When a tracked robot tips back on a ramp, its tail may touch down. This part takes the rub in place of the floor plate. Datum: underside of the plate, 98 mm above the ground, on the line of the cross member's T-slot.
- The plate is 8 mm polycarbonate. The slot above it runs across the robot and takes M6 nuts.
- The plate ends 17 mm behind the slot line.
- Ground clearance must stay above 70 mm.
- Load: up to the robot's whole weight, 520 N, on one side, sliding forward or backward over carpet and steel mesh.
- Two a year, replaced when worn.

Polyethylene slides on carpet and mesh, and a worn block is cheap to mill again. The block is 32 mm along the robot, which stays within the plate's edge, 70 mm across and 20 mm deep. That leaves 78 mm of ground clearance.

The front and rear edges of the sole are rounded at 10 mm so that it rides over mesh wires in either direction. On the narrow flat between them, 520 N is under 1 MPa. Tipped back, the robot bears on the rear rounding instead: on hard, even ground 520 N along its 70 mm presses at about 17 MPa, still under polyethylene's yield of some 25 MPa. Single mesh wires press harder and score it, which is part of the wear.

Two M6 screws 40 mm apart follow the slot and pass through the plate into its nuts, so the load goes to the cross member. Their heads sit in 13 mm counterbores, 10 mm deep. A cap head and washer need 7.6 mm, so over 2 mm can wear off the sole before steel touches the ground.

The part in CadQuery (millimetres):

```python
"""Skid, drawn upside down: z = 0 lies on the plate's underside and z runs down to the sole; x runs along the robot, and the slot line is x = 0."""

import cadquery as cq

NEAR, FAR = -1, 1
SIDES = (NEAR, FAR)
CLEAR = {3: 3.4, 4: 4.5, 5: 5.5, 6: 6.6, 8: 9, 10: 11}  # ISO 273 clearance holes
SKID = (32, 70, 20)
SKID_SCREWS = 40
SKID_SINK = 10
SKID_NOSE = 10
SKID_BORE = 13

skid = (
    cq.Workplane("XY")
    .box(*SKID, centered=(True, True, False))
    .edges(">Z and |Y")
    .fillet(SKID_NOSE)
)
skid = (
    skid.copyWorkplane(cq.Workplane("XY", origin=(0, 0, SKID[2])))
    .pushPoints([(0, s * SKID_SCREWS / 2) for s in SIDES])
    .cboreHole(CLEAR[6], SKID_BORE, SKID_SINK)
)

result = skid
```
